Design the deck of a spin coater: the flat top on which a loose clear lid lies, with an opening over the bowl. Datum: spindle axis, deck's upper face; y rearward.

- Housing: walls 227 mm apart inside, top edges at z 0. M4 screws come through the front and rear walls at x ±75.5, z −7.
- Lid: 228.5 mm square, must lie flat. It carries a magnet at (−88, −88), which has to work a reed switch fixed under the deck there by two M3 screws, 19 mm apart in x.
- Bowl: 212 mm inside at its rim. Its rubber seal presses on the deck's underside, with its inner edge on a 200 mm circle. Both are centred 2.4 mm in front of the axis.
- A hand rests on the lid with 50 N, at worst over one side.
- Solvent vapour; taken off for cleaning.
- 120 a year.

Steel would draw the magnet's field away from the reed switch, so the deck is aluminium: 1.5 mm 5052-H32, laser-cut, folded and powder-coated.

The opening is 194 mm across. It keeps the rubber seal on the deck all round, by 0.6 mm at the rear where the bowl's offset brings it closest, and the deck overhangs the bowl's wall by at least 6.6 mm against splashes.

That leaves only 16 mm of sheet at the middle of each side. Flat, it would see 50 × 226 / 4 = 2,825 N mm on a section modulus of 6 mm³, or 470 MPa, and would yield. With the edge folded down 14 mm the modulus is 75 mm³ and the stress 38 MPa.

The folds also hold clinch nuts for the housing's screws. The deck is 226.2 mm square, 0.4 mm clear of each wall. The switch's two holes are countersunk to 6.4 mm, so that the lid lies flat: the cone of a standard M3 countersunk head measures up to 6.3 mm at its top, and in a 5.6 mm countersink the head would stand up to 0.35 mm proud. The countersinks are 1.4 mm deep in the 1.5 mm sheet. The head, up to 1.65 mm high, reaches up to 0.2 mm below the sheet and is 3.4 mm across there, so the designer who fits the switch is asked to chamfer the upper rims of its 3.2 mm holes by 0.3 mm.

The model, in CadQuery:

```python
"""Deck. Folded down all round, to bear a hand; aluminium, so that the lid's magnet reaches the reed switch under it.
Here z counts from the bench: the deck's upper face, the brief's z 0, is at 269."""

from math import cos, radians, sin
import cadquery as cq

BOTH = (-1, 1)
CLINCH_HOLE = {3: 4.2, 4: 5.4}
WIDTH = 230
HALF = WIDTH / 2
CABINET_H = 178
FOOT_H = 15
SHEET = 1.5  # every inside bend radius is one thickness
SEAM = 0.3
FOLD_PLAY = 0.4  # a side, for powder and folds where one folded piece lies in another
TOP_Z = FOOT_H + CABINET_H
HOUSING_H = 76
DECK_Z = TOP_Z + HOUSING_H
DECK_OPENING = 194
DECK_FLANGE = 14
DECK_SCREW_X, DECK_SCREW_DROP = 75.5, 7
MAGNET_AT = (-88, -88)
REED_HOLES, REED_SINK, REED_HOLE = 19, 6.4, 3.6  # the countersink takes a head's full cone, 6.3 across

DECK_NUTS = [(i * DECK_SCREW_X, DECK_Z - DECK_SCREW_DROP) for i in BOTH]
REED_SEATS = [(MAGNET_AT[0] + i * REED_HOLES / 2, MAGNET_AT[1]) for i in BOTH]


def flange(corner, width, leg, t=SHEET):
    """A bend and its leg. corner: x and z of the sharp outside edge; leg: outside length."""
    x, z = corner
    cx, cz = x - 2 * t, z - 2 * t
    c, s = cos(radians(45)), sin(radians(45))
    return (
        cq.Workplane("XZ")
        .moveTo(cx, z)
        .threePointArc((cx + 2 * t * c, cz + 2 * t * s), (x, cz))
        .lineTo(x, z - leg)
        .lineTo(x - t, z - leg)
        .lineTo(x - t, cz)
        .threePointArc((cx + t * c, cz + t * s), (cx, z - t))
        .close()
        .extrude(width / 2, both=True)
    )


half = HALF - SHEET - FOLD_PLAY
flat, relief = 2 * half - 4 * SHEET, 2 * SHEET + 0.5

deck = (
    cq.Workplane("XY", origin=(0, 0, DECK_Z))
    .rect(flat, flat)
    .circle(DECK_OPENING / 2)
    .extrude(-SHEET)
)

# below the corner relief the leg widens to the seam
side = flange((half, DECK_Z), flat, DECK_FLANGE).union(
    cq.Workplane("XY")
    .box(SHEET, 2 * (half - SHEET) - SEAM, DECK_FLANGE - relief, centered=(False, True, False))
    .translate((half - SHEET, 0, DECK_Z - DECK_FLANGE))
)
for turn in (0, 90, 180, 270):
    deck = deck.union(side.rotate((0, 0, 0), (0, 0, 1), turn))

# clinch nut holes, through the front and rear flanges
deck = deck.cut(
    cq.Workplane("XZ").pushPoints(DECK_NUTS).circle(CLINCH_HOLE[4] / 2).extrude(HALF, both=True)
)

# reed switch screws
deck = (
    deck.faces(">Z")
    .workplane(origin=(0, 0, DECK_Z))
    .pushPoints(REED_SEATS)
    .cskHole(REED_HOLE, REED_SINK, 90, depth=SHEET)
)

result = deck
```
